Two gears of a micro servo turn one above the other on a fixed axle that stands in a plastic deck. The deck's surface is height 0.

- Deck: a moulded hole of 1.58 ± 0.04 mm down to -4.4, with a recess 2.35 mm across and 0.45 deep at its top.
- Lower gear: bore 0.90 mm, underside at 1.02; it needs a thrust face.
- Upper gear: bore 0.90 mm, from 3.64; a horn screw may come down to 6.5.
- A 6.3 mm wheel turns 4.0 mm to one side, between 0.16 and 0.96.
- Load: 24 N sideways at about 5.2 at stall. The housing also steadies the upper gear once it has moved 0.05 mm.
- Fitting a horn pushes both gears down with about 20 N.
- Speeds up to about 950 rpm, light grease.
- Quantity: 300,000 a year.

A free end this slim needs hard steel. Loaded alone, the 0.86 mm journal would bend 24 x 4.2³ / (3 x 200,000 x 0.027) = 0.11 mm. The housing takes over before that, but a soft axle could stay bent, and the gears would wear it. I use 420 stainless wire, hardened, with the journal ground for 0.04 mm of play.

At this volume heading forms the steps without turning away most of the wire. The shank is 1.6 mm across and 3.75 mm long, and needs a knurl to grip the plastic. A smooth shank would be 0.02 mm loose in a hole at its upper limit of 1.62 mm. The straight knurl, 3 mm long and 1.66 mm over its crests, bites by 0.04 to 0.12 mm on the diameter. A flange, 2.3 x 0.4 mm, sits in the recess: it sets the height and spreads the push of fitting a horn.

Above it a 1.5 mm collar ends at 0.96 and carries the lower gear. It clears the wheel beside it by 0.1 mm. The journal stops at 6.4, short of the horn screw.

The model, in CadQuery:

```python
"""Output axle. Its knurled shank is pressed into the deck, down to the flange. It carries gear 3, the lower gear, on its collar, and the upper gear above that; gear 2 is the wheel beside it.

The model's z = 0 is the foot of the axle, 4.2 below the deck's surface. The heights below count from the base of the case."""

import cadquery as cq

DECK = 11.3  # the deck's surface
RUN = 0.04
END_PLAY = 0.06  # at each of the three thrust faces on a shaft
POINT = 0.15
ENTRY = 0.3
BORE_D = 0.9
AXLE_D, AXLE_FOOT, AXLE_TOP = BORE_D - RUN, 7.1, 17.7
SHANK_D = 1.6
KNURL_D, KNURL_L, KNURL_TEETH = 1.66, 3.0, 20  # over the crests; it bites even in a hole of 1.62
COLLAR_D = 1.5
FLANGE_D, FLANGE_T, FLANGE_Z = 2.3, 0.4, 10.85  # sunk in the deck, which bears the push of fitting a horn
HUB_H = 0.1
GEAR_2_FACE = 0.8
STEP = END_PLAY + HUB_H  # from one wheel to the next above it
GEAR_2_Z = DECK + END_PLAY
GEAR_3_Z = GEAR_2_Z + GEAR_2_FACE + STEP

collar = cq.Workplane("XY").circle(COLLAR_D / 2).extrude(GEAR_3_Z - END_PLAY - AXLE_FOOT)
shank = cq.Workplane("XY").circle(SHANK_D / 2).extrude(FLANGE_Z - AXLE_FOOT)
flange = (
    cq.Workplane("XY", origin=(0, 0, FLANGE_Z - AXLE_FOOT))
    .circle(FLANGE_D / 2)
    .extrude(FLANGE_T)
)
axle = (
    cq.Workplane("XY")
    .circle(AXLE_D / 2)
    .extrude(AXLE_TOP - AXLE_FOOT)
    .union(collar)
    .union(shank)
    .union(flange)
    .faces("<Z").edges().chamfer(ENTRY)
    .faces(">Z").edges().chamfer(POINT)
)

# straight knurl, its teeth rooted in the shank
tooth = (
    cq.Workplane("XY")
    .polyline([(0, 0), (-0.05, 0.1), (-0.05, -0.1)])
    .close()
    .extrude(KNURL_L)
    .val()
)
knurl = (
    cq.Workplane("XY", origin=(0, 0, ENTRY + POINT))
    .polarArray(KNURL_D / 2, 0, 360, KNURL_TEETH)
    .eachpoint(lambda loc: tooth.moved(loc), useLocalCoordinates=True)
)

result = axle.union(knurl)
```
